An encoder's glass code disc has to turn with a motor shaft. This part joins them.

- Shaft: 4.97 mm, with a flat 2 mm from its axis on the last 9 mm.
- Disc: 22 mm across, 0.5 mm thick, 8 mm bore; its front face lies 0.5 mm ahead of the shaft's end. The track is read from behind at a radius of 9 mm.
- The front 3.7 mm of the shaft's flat turns inside a fixed tube, 12.3 mm inside.
- A key reaches in from the side, 3.5 mm ahead of the shaft's end.
- Up to 1,350 rpm, reversing; the disc itself adds hardly any torque.
- The disc must run true, and its distance to the reader is set at assembly.

Make 1,000 a year.

Glass can't be clamped hard, so the disc is bonded to a flat flange, 14 mm across and 1 mm thick. A 7.97 mm spigot, only as high as the disc, centres it and leaves its rear face free for the reader. Bore, flange and spigot are turned in 6061 in one clamping, which keeps the track concentric.

The body is 11 mm across, which leaves about 0.65 mm to the fixed tube. It also gives the M2.5 set screw 3 mm of wall; the screw fills 2.5 mm of it, about five and a half turns of thread. A 3 mm screw that rests on the flat ends 5 mm from the axis, inside the body, so nothing sticks out as it turns.

The screw lies 5.5 mm from the front end, where the key comes in. It bears on a flat, so the hub can slide to set the gap before it is tightened, and the flat carries the reversing torque.

The model, in FreeCAD:

```python
"""Disc hub. z = 0 is its front end, 9 mm ahead of the shaft's end; z runs back, toward the reader."""

import FreeCAD as App
import Part
from FreeCAD import Vector

LEAD_IN = 0.3
SLIDE = 0.03
TAIL_D = 5
DISC_BORE = 8
DISC_T = 0.5
DISC_HUB_D, DISC_HUB_L, DISC_FLANGE_D, DISC_FLANGE_T = 11, 8.5, 14, 1
DISC_SET_M = 2.5
DISC_SET_Z = 5.5


def half_section(*corners):
    """The section of a turned piece, from corners (diameter, z)."""
    points = [Vector(d / 2, 0, z) for d, z in corners]
    return Part.Face(Part.makePolygon(points + points[:1]))


flange, length = DISC_HUB_L - DISC_FLANGE_T, DISC_HUB_L + DISC_T
hub = half_section(
    (TAIL_D, LEAD_IN), (TAIL_D + 2 * LEAD_IN, 0),
    (DISC_HUB_D - 2 * LEAD_IN, 0), (DISC_HUB_D, LEAD_IN),
    (DISC_HUB_D, flange), (DISC_FLANGE_D, flange), (DISC_FLANGE_D, DISC_HUB_L),
    (DISC_BORE - SLIDE, DISC_HUB_L), (DISC_BORE - SLIDE, length), (TAIL_D, length),
).revolve(Vector(0, 0, 0), Vector(0, 0, 1), 360)
hub = hub.cut(Part.makeCylinder(DISC_SET_M / 2, DISC_HUB_D, Vector(0, 0, DISC_SET_Z), Vector(0, 1, 0)))

result = hub
Part.show(result)
```
